This piece takes torque from a gearhead to a robot's drive wheel. The wheel has its own bearings, and the gearhead must feel none of its load.

Measured outward along the axle from the gearhead's output face:

- Output: spigot 19.96 in diameter and 4 high; six M6 threads on a 36 circle.
- Wheel hub: outer face at 3, bore 125, outside diameter 184.
- Six pins of 8 on a 150 circle stand 10 out of the hub's face. Each carries a bought elastic bush, 14 outside and 7.5 long.
- Torque: 100 N m peak, both ways, at up to 200 rpm.
- Room: 30 outward, screw heads included; only 19 from 55 below the axle downward, where the frame's sill passes. The sill unscrews to let the cap and wheel on and off.
- Dusty indoor floor; 2,000 a year.

Torque must pass while small errors of alignment do not. The cap is therefore fixed to the gearhead only, and floats on the hub's pins.

It is turned from aluminium, 174 across and 12 thick. A 122 mm step reaches the output face through the hub's 125 bore, with 1.5 clear all round. The outer flange also stands 1.5 off the hub's face, so the two never touch. That flange is 7.5 thick, the length of the bushes, which press into six 14 mm holes.

At peak each pin carries 100 / (6 x 0.075) = 222 N, or 3.7 MPa on its bush. The 20 mm bore centres the cap on the spigot. Six M6 screws, at about 9 kN each and a friction of 0.15, hold 146 N m by grip alone.

The model, in CadQuery:

```python
"""Drive cap."""

import cadquery as cq

CLEAR = {3: 3.4, 4: 4.5, 5: 5.5, 6: 6.6, 8: 9, 10: 11}  # ISO 273 medium

TRACK = 700
WHEEL_W = 50
ROCKER_X = 300
GEARHEAD_L = 72
HUB_X = (TRACK - WHEEL_W) / 2
HUB_PCD = 150
WHEEL_BEARING = (100, 125, 13)  # 61820-2RS
CAP_X, CAP_T, OUTPUT_PCD = ROCKER_X + GEARHEAD_L, 12, 36
CAP_GAP = 1.5
DRIVE_BUSH_D = 14
CAP_STEP = HUB_X + WHEEL_W + CAP_GAP - CAP_X
HUB_BORE = WHEEL_BEARING[1] - 0.03  # N7

# Flange
piece = (
    cq.Workplane("XY", origin=(0, 0, CAP_STEP))
    .circle(174 / 2)
    .extrude(CAP_T - CAP_STEP)
    .faces(">Z").edges().chamfer(1)
    .faces("<Z").edges().chamfer(0.5)
)

# Spigot in the hub bore
spigot = (
    cq.Workplane("XY")
    .circle((HUB_BORE - 3) / 2)
    .extrude(CAP_STEP)
    .faces("<Z").edges().chamfer(0.5)
)
piece = piece.union(spigot)

# Centre bore, chamfered at both ends
piece = (
    piece.faces(">Z")
    .workplane(origin=(0, 0, CAP_T))
    .hole(20)
    .edges(cq.selectors.RadiusNthSelector(0))
    .chamfer(0.5)
)

# Drive bushes and output screws
piece = (
    piece.faces(">Z")
    .workplane(origin=(0, 0, CAP_T))
    .polarArray(HUB_PCD / 2, 0, 360, 6)
    .hole(DRIVE_BUSH_D)
    .faces(">Z")
    .workplane(origin=(0, 0, CAP_T))
    .polarArray(OUTPUT_PCD / 2, 0, 360, 6)
    .hole(CLEAR[6])
)

result = piece
```
